The rotor belt of a flail mower runs in a shallow steel guard on the side of the head. Please design the guard's outer wall. It is welded onto the edge of a rim whose outline is 200 mm wide: at one end a half circle of 100 mm radius, whose centre is the datum, at the other a straight end 393 mm away with 70 mm corner radii. The guard is held by four M6 hexagon screws, 10 mm across flats, deep inside at 66 and 251 mm along and 83 mm to either side; they are undone from outside with a socket. The pulleys' end bolts stop just under 4 mm below the rim's edge. The belt's edge lies 17 mm below it; the belt reaches out to 73 mm on one side of the centre line, and on the other passes about 41 mm from the screws' centres. The belt warms up and the guard must breathe, but twigs and fingertips should stay out of the vents. Expect knocks from branches. 200 a year.

With under 4 mm to the turning bolts, nothing can stand inward over them, so the wall is a plain flat sheet: 2 mm S235, laser cut to the rim's outline and welded flush. The rim stiffens its whole edge, and the laser cuts every opening in the same pass.

Four 24 mm holes lie over the screws and let a socket through, so the guard comes off with its wall in place. They are also large enough for a finger, and the belt is within reach: its edge lies 19 mm behind the wall's outer side, where ISO 13857 asks for 120 mm behind a round opening of this size. Two of the holes even overlap the belt by 2 mm, and the other two open 29 mm to its side. Left open, they would make the wall unsafe to run, so a lid shuts each pair: a 2 mm steel strip, 32 x 230 mm, centred over the holes at 66 and 251 mm. Two M6 x 10 button-head screws, set with threadlocker, hold it through 6.6 mm holes at 90 and 227 mm along, 83 mm to the side. The wall has the same holes, with M6 nuts welded behind them. The screws' ends stand 6 mm inward, which leaves 11 mm to the level of the belt's edge, and they lie well to the side of the turning bolts.

The two lids, four screws and four nuts are pieces of their own, and are asked of the guard's designer; the model below is the wall alone, with the holes for them. The mower must not run without its lids.

Air passes through 24 holes of 7 mm, about 920 mm² in all. They are small enough to stop a fingertip and most twigs. They stand in two groups, in rows of 5, 4 and 3, between the two rows of screws, and leave broad strips of whole sheet around them.

The model, in FreeCAD:

```python
"""Guard face."""

import math
import FreeCAD as App
import Part
from FreeCAD import Vector

ARM_ANGLE = 41
GUARD_HALF = 100
GUARD_END = 393
GUARD_CORNER = 70
COVER_T = 2
GUARD_SCREWS = [(s, t) for s in (66, 251) for t in (-83, 83)]
LID_SCREWS = [(s, t) for s in (90, 227) for t in (-83, 83)]
VENT_FIRST, VENT_PITCH, VENT_ROWS, VENT_D, VENT_CENTRE = (2, 52), 33, 25, 7, (125, 102)


def sin(degrees):
    return math.sin(math.radians(degrees))


def cos(degrees):
    return math.cos(math.radians(degrees))


def polar(radius, angle, centre=(0, 0)):
    return centre[0] + radius * cos(angle), centre[1] + radius * sin(angle)


def holes(d, *spots):
    return [Part.makeCylinder(d / 2, COVER_T, Vector(x, y, 0)) for x, y in spots]


def guard_outline():
    """The guard's outline: a half round at the front, two rounded corners at the rear end."""
    x, y = GUARD_END - GUARD_CORNER, GUARD_HALF - GUARD_CORNER
    lower_middle = Vector(*polar(GUARD_CORNER, -45, (x, -y)), 0)
    upper_middle = Vector(*polar(GUARD_CORNER, 45, (x, y)), 0)
    a, b = Vector(0, -GUARD_HALF, 0), Vector(x, -GUARD_HALF, 0)
    c, d = Vector(GUARD_END, -y, 0), Vector(GUARD_END, y, 0)
    e, f = Vector(x, GUARD_HALF, 0), Vector(0, GUARD_HALF, 0)
    return Part.Wire([
        Part.LineSegment(a, b).toShape(),
        Part.Arc(b, lower_middle, c).toShape(),
        Part.LineSegment(c, d).toShape(),
        Part.Arc(d, upper_middle, e).toShape(),
        Part.LineSegment(e, f).toShape(),
        Part.Arc(f, Vector(-GUARD_HALF, 0, 0), a).toShape(),
    ])


vents = [(VENT_FIRST[0] + k * VENT_PITCH, VENT_FIRST[1] - row * VENT_ROWS) for row in range(3) for k in range(5 - row)]
vents += [(2 * VENT_CENTRE[0] - u, 2 * VENT_CENTRE[1] - w) for u, w in vents]

face = Part.Face(guard_outline()).extrude(Vector(0, 0, COVER_T))
cutters = holes(24, *GUARD_SCREWS)  # for the socket wrench
cutters += holes(6.6, *LID_SCREWS)  # for the lids that keep fingers out of the socket holes
cutters += holes(VENT_D, *(polar(w, 90 - ARM_ANGLE, polar(u, -ARM_ANGLE)) for u, w in vents))

result = face.cut(cutters)
Part.show(result)
```
